Six sample bays share one clear floor on a tray frame 1200 long. Datum: the front uprights' back faces, tray middle, frame top; x points forward, y along the tray.

- The frame has cross rails 20 wide at y = ±97.5, ±245, ±440 and ±590.
- Walls stand on the floor every 195 from y = −585 to 585. They reach x = −105, but those at y = 0 and 195 reach −363. M4 button-head screws, with heads 2.2 high, hold them from below at x = −68 and −95, the long ones also at −218 and −343.
- The walls' threads are 5 mm brass inserts that project 2.6 below them.
- The uprights must be able to pull the windows tight against the walls.
- From y = 128 on, the cross rails can pass 3 mm over a motor and its mount at x = −195 to −255. Keep hands out from above. The room's door contact cuts the drive.
- The frame's rear rail begins at x = −440. Fingers must reach the tray's thumb screws at x = −404, y = ±175 from above.
- Load: 10 kg in any bay. 10 a year.

One piece serves all bays and also covers the motor. Its outline and holes are laser-cut from 5 mm cast acrylic, 1196 mm long, and its counterbores are milled.

The near half is a strip to x = −105, as deep as the short walls. From y = −13 to the far end the floor reaches x = −363. That carries the deep bay and covers the cross rails where they pass over the motor.

It doesn't keep hands out altogether. Behind it the frame stays open for 77 mm, and a hand put down there is only 108 mm from the motor. A floor that ran on to the rear rail would close most of that gap, but not beside the thumb screw at y = 175, where the motor passes too. So the floor can't serve as the guard: the stage may run only with nobody in the room and the door contact working.

The front edge stops 1 mm behind the uprights, so they press on the windows and not on the floor.

The screw holes are 5.5 mm, so the brass inserts reach down through them. Counterbores, 2.5 mm deep in 5 mm sheet, hide the heads, since the end walls stand over cross rails. The screws then tighten on brass, not on acrylic.

Cast sheet can be 0.9 mm over or under. A fixed depth of 2.4 mm would leave 2.6 mm in 5 mm sheet, all that the inserts project, and put the heads on acrylic in anything thicker. So the counterbores are milled to leave 2.5 mm of acrylic, measured from the top face, and the inserts stand 0.1 mm proud in any sheet. Each sheet is measured first: it must be at least 2.6 + 2.2 = 4.8 mm thick, to hide the heads, and at most 5.5 mm. Thicker sheet lifts the walls' front threads away from the uprights' M4 screws, whose 4.5 mm holes give only 0.25 mm at the rail and 0.25 mm at the wall.

The widest gap between cross rails is 175 mm. Without help from the walls, 100 N there gives 100 × 175 / 4 / (104 × 4.8² / 6) = 11 MPa in the thinnest sheet.

The model, in CadQuery:

```python
"""Bay floor. The uprights' backs are x = 0."""

import cadquery as cq

CLEAR = {3: 3.4, 4: 4.5, 5: 5.5, 6: 6.6, 8: 9}
COUNTERBORE = {4: 8, 6: 11}
TRAY_L = 1200
BAYS, BAY, DEEP_BAY = 6, 195, 3
UPRIGHT_YS = [(k - BAYS / 2) * BAY for k in range(BAYS + 1)]
FLOOR_T = 5
WINDOW_T = 8
DIVIDER_L = 97
DEEP_L = 355
DIVIDER_SCREWS, DEEP_SCREWS = (60, 87), (60, 87, 210, 335)
INSERT_D = 5
FLOOR_SCREWS = [(-WINDOW_T - x, y) for k, y in enumerate(UPRIGHT_YS) for x in (DEEP_SCREWS if k - DEEP_BAY in (0, 1) else DIVIDER_SCREWS)]
FLOOR_L, FLOOR_DEEP_Y = TRAY_L - 4, UPRIGHT_YS[DEEP_BAY] - 13  # from the deep bay on, it covers the cross rails that pass over the motor
FLOOR_BACK = 1  # short of the uprights, so that their screws draw the dividers onto a thin window too
FLOOR_SINK = FLOOR_T - 2.5  # milled to leave 2.5 under the top face in any sheet, so that the screws' heads tighten on brass

outline = [
    (-FLOOR_BACK, -FLOOR_L / 2),
    (-FLOOR_BACK, FLOOR_L / 2),
    (-WINDOW_T - DEEP_L, FLOOR_L / 2),
    (-WINDOW_T - DEEP_L, FLOOR_DEEP_Y),
    (-WINDOW_T - DIVIDER_L, FLOOR_DEEP_Y),
    (-WINDOW_T - DIVIDER_L, -FLOOR_L / 2),
]

floor = (
    cq.Workplane("XY")
    .polyline(outline)
    .close()
    .extrude(FLOOR_T)
    .edges("|Z and (not >X)")
    .fillet(3)
    .copyWorkplane(cq.Workplane("XY"))
    .pushPoints(FLOOR_SCREWS)
    .circle(CLEAR[INSERT_D] / 2)
    .cutBlind(FLOOR_T)
    .copyWorkplane(cq.Workplane("XY"))
    .pushPoints(FLOOR_SCREWS)
    .circle(COUNTERBORE[4] / 2)
    .cutBlind(FLOOR_SINK)
)

result = floor
```
